Two beams run along the crop row, and their far ends need tying together. Measure x from the row's centre and z from the ground. The beams are 40 mm wide and 80 mm high, centred at x = ±198, z = 286. Their end faces are flush, with M8 threads at z = 266 and 306. Motor mounts 40 mm wide are clamped on over your part by the same screws, from z = 258 to 316.

The robot's head travels through the plane of this part. Keep clear everything within x = ±115 from the ground up to z = 365, cable included. Below z = 246, leave the space under the beams and all between them free too: the drive belts pass there from z = 241 down to 231, and the lowest rods further down, out to x = ±152. The motors' cables pass along the beams' inner faces, out to x = ±176 at z = 319 to 330. At the drives' peak the robot's rods can push a beam outward with up to 165 N, taken at z = 286. It stands outdoors. Ten a year are needed.

The head must pass below, so the tie becomes an arch: two legs on the beam ends and a band above. Its opening is 356 mm wide and reaches up to z = 398, 33 mm above the head's highest cable. The legs stay within the beams' end faces, 5 mm above the belts and 2 mm outside the motors' cables, so their cut edges are deburred.

Legs and band are 40 mm wide, and the plate is 5 mm thick. The 165 N acts 132 mm below the band's middle and bends it with 21,800 N mm. The weakest section is at the centre, where two of the four spare holes leave about 817 mm³: 27 MPa, well within 5052-H32.

Rounded corners, 30 mm inside and 38 mm outside, lead the load from leg to band. Four 9 mm holes take the M8 screws.

Everything lies in one plane, so it is laser-cut from sheet. A flat plate also gives the motor mounts an even seat against the beams.

The model, in FreeCAD:

```python
"""Cross plate, drawn flat: x runs from the row's centre, y is the height above the ground (the brief's z), and z is the thickness."""

import FreeCAD as App
import Part
from FreeCAD import Vector

CLEAR = {3: 3.4, 4: 4.5, 5: 5.5, 6: 6.6, 8: 9}  # clearance holes
PROFILE = 40
PROFILE_R = 4
LEG_X = 238
BEAM_X = LEG_X - PROFILE
BEAM_Z = 286
BEAM_FACE = BEAM_X - PROFILE / 2
BEAM_SLOTS = (BEAM_Z - PROFILE / 2, BEAM_Z + PROFILE / 2)
PLATE = 5
ARCH_TOP, ARCH_BAND, ARCH_OUTER_R, ARCH_INNER_R = 438, 40, 38, 30
ARCH_SPARE = [(-103, 418, 8), (103, 418, 8), (0, 405, 6), (0, 431, 6)]  # x, z, d


def both_sides(half):
    """An outline from its half at x >= 0."""
    return [*half, *[(-x, y) for x, y in reversed(half) if x]]


def upright_edges(shape, y):
    """The edges along the thickness at a height y."""
    return [e for e in shape.Edges
            if e.BoundBox.ZLength > PLATE / 2 and abs(e.CenterOfMass.y - y) < 0.01]


def holes(shape, points, d):
    """Through holes, square to the plate."""
    for x, y in points:
        shape = shape.cut(Part.makeCylinder(d / 2, PLATE + 2, Vector(x, y, -1)))
    return shape


def make_cross_plate():
    outer, bottom = BEAM_X + PROFILE / 2, BEAM_Z - PROFILE
    arch = both_sides([(BEAM_FACE, ARCH_TOP - ARCH_BAND), (BEAM_FACE, bottom), (outer, bottom), (outer, ARCH_TOP)])
    outline = Part.makePolygon([Vector(x, y, 0) for x, y in arch + arch[:1]])
    piece = Part.Face(outline).extrude(Vector(0, 0, PLATE))
    piece = piece.makeFillet(ARCH_INNER_R, upright_edges(piece, ARCH_TOP - ARCH_BAND))
    piece = piece.makeFillet(ARCH_OUTER_R, upright_edges(piece, ARCH_TOP))
    piece = piece.makeFillet(PROFILE_R, upright_edges(piece, bottom))
    piece = holes(piece, [(s * BEAM_X, z) for s in (-1, 1) for z in BEAM_SLOTS], CLEAR[8])
    for x, z, d in ARCH_SPARE:
        piece = holes(piece, [(x, z)], d)
    return piece


result = make_cross_plate()
Part.show(result)
```
